Background: in a powered suit this part joins the elbow drive to the cuff that carries the forearm. Distances run from the elbow's axis along the forearm.

- Drive flange, on the outer face: six M5 screws on a 25 mm radius, the first on the centre line, and three on a 7 mm radius, one of them on the centre line toward the cuff. Two 4 mm dowels on the 25 mm radius, square to the centre line, stand out 5.5 mm.
- A 6 mm steel stop pin, 10 mm long, at 43.5 mm on the centre line; it must stand out 4 mm toward the drive, whose slot takes the last 3 mm.
- Cuff, on the inner face: four M5 screws at 176 ± 46 mm, ±12 mm across.
- Hook tape 15 mm wide on the outer face, centred at 236 mm and reaching 26 mm to one side.
- A cable tie near 68 mm, at one edge.
- Torque up to 44 N m, also against the stop pin.
- The same part should serve both arms. Ten a year, outdoors.

All the interfaces lie on two parallel faces, so a flat plate will do: 6061, laser-cut, drilled, reamed for the pin and anodised.

Bending does not set the thickness. At 54 mm wide and 6 mm thick, 44 N m gives about 15 MPa at the pin's hole. The pin and dowels set it: 6 mm swallows the 5.5 mm dowels, and leaves 4 mm of the 10 mm pin standing out. Against its stop the pin carries 44 N m / 43.5 mm = 1.0 kN. This acts outside the plate, so the seat's edge sees about 180 MPa.

The root is a 32 mm radius round the flange's screws, blended into the straight part. The half width of 27 mm gives the tape its ground, and the length of 250 mm runs just past it. Apart from the tie hole the pattern is symmetrical about the centre line, so the plate is turned over for the other arm.

The part in FreeCAD (millimetres):

```python
"""Forearm link."""

import math
import FreeCAD as App
import Part
from FreeCAD import Vector

FOREARM = 250
TIGHT = 0.03
CLEAR = {2.5: 2.7, 3: 3.4, 4: 4.5, 5: 5.5, 6: 6.6}
DOWEL_HOLE = 4.1
TIE_HOLE = 5.2
PLATE = 6
FLANGE_SCREW_R = 25
STOP_R = 43.5
STOP_PIN = 6
PIN_SEAT = round(STOP_PIN - TIGHT, 2)
ROOT_R = 32
ARM_W = 54
ARM_CUFF_AT, ARM_CUFF_SCREW = 176, (46, 12)


def polar(r, angle, about=(0, 0)):
    return (about[0] + r * math.cos(math.radians(angle)), about[1] + r * math.sin(math.radians(angle)))


def corners(size, inset):
    return [(x * (size[0] / 2 - inset), y * (size[1] / 2 - inset)) for x, y in ((1, 1), (-1, -1), (1, -1), (-1, 1))]


FLANGE_SCREWS = [polar(FLANGE_SCREW_R, a) for a in range(0, 360, 60)]
HUB_SCREWS = [polar(7, a) for a in (0, 120, 240)]
FLANGE_DOWELS = [polar(FLANGE_SCREW_R, a) for a in (90, 270)]


def holes(spots, d, start, end):
    """Cylinders along z from start to end, to be cut as holes."""
    return [Part.makeCylinder(d / 2, end - start, Vector(x, y, start)) for x, y in spots]


def strip(x0, x1, width, radius):
    """A plate along x with rounded corners, centred on z = 0."""
    plate = Part.makeBox(x1 - x0, width, PLATE, Vector(x0, -width / 2, -PLATE / 2))
    return plate.makeFillet(radius, upright(plate.Edges))


def upright(edges):
    """The edges that run through the plate's thickness."""
    return [e for e in edges if abs(e.CenterOfMass.z) < 0.01]


def near(edges, radius, about=(0, 0)):
    return [e for e in edges
            if abs(math.hypot(e.CenterOfMass.x - about[0], e.CenterOfMass.y - about[1]) - radius) < 0.01]


def flange_seat(z0, z1):
    """Holes by which a link sits on an output flange, and its stop pin's."""
    return (holes(FLANGE_SCREWS + HUB_SCREWS, CLEAR[5], z0, z1)
            + holes(FLANGE_DOWELS, DOWEL_HOLE, z0, z1)
            + holes([(STOP_R, 0)], PIN_SEAT, z0, z1))


HIP_EAR = (65, 165)
TIES = {"hip": [polar(*HIP_EAR)], "thigh": [(119, 23)], "shank": [(168, -23), (310, -21)], "shoulder": [(-62, -10)],
        "upper arm": [(105, 21), (155, 21)], "forearm": [(68, -20)]}  # holes for cable ties
ARM_CUFF_SCREWS = corners((2 * ARM_CUFF_SCREW[0], 2 * ARM_CUFF_SCREW[1]), 0)

root = Part.makeCylinder(ROOT_R, PLATE, Vector(0, 0, -PLATE / 2))
piece = root.fuse(strip(0, FOREARM, ARM_W, 4)).removeSplitter()
piece = piece.makeFillet(12, near(upright(piece.Edges), ROOT_R))

cuts = flange_seat(-PLATE, PLATE)
cuts += holes([(ARM_CUFF_AT + x, y) for x, y in ARM_CUFF_SCREWS], CLEAR[5], -PLATE, PLATE)
cuts += holes(TIES["forearm"], TIE_HOLE, -PLATE, PLATE)

result = piece.cut(Part.makeCompound(cuts))
Part.show(result)
```
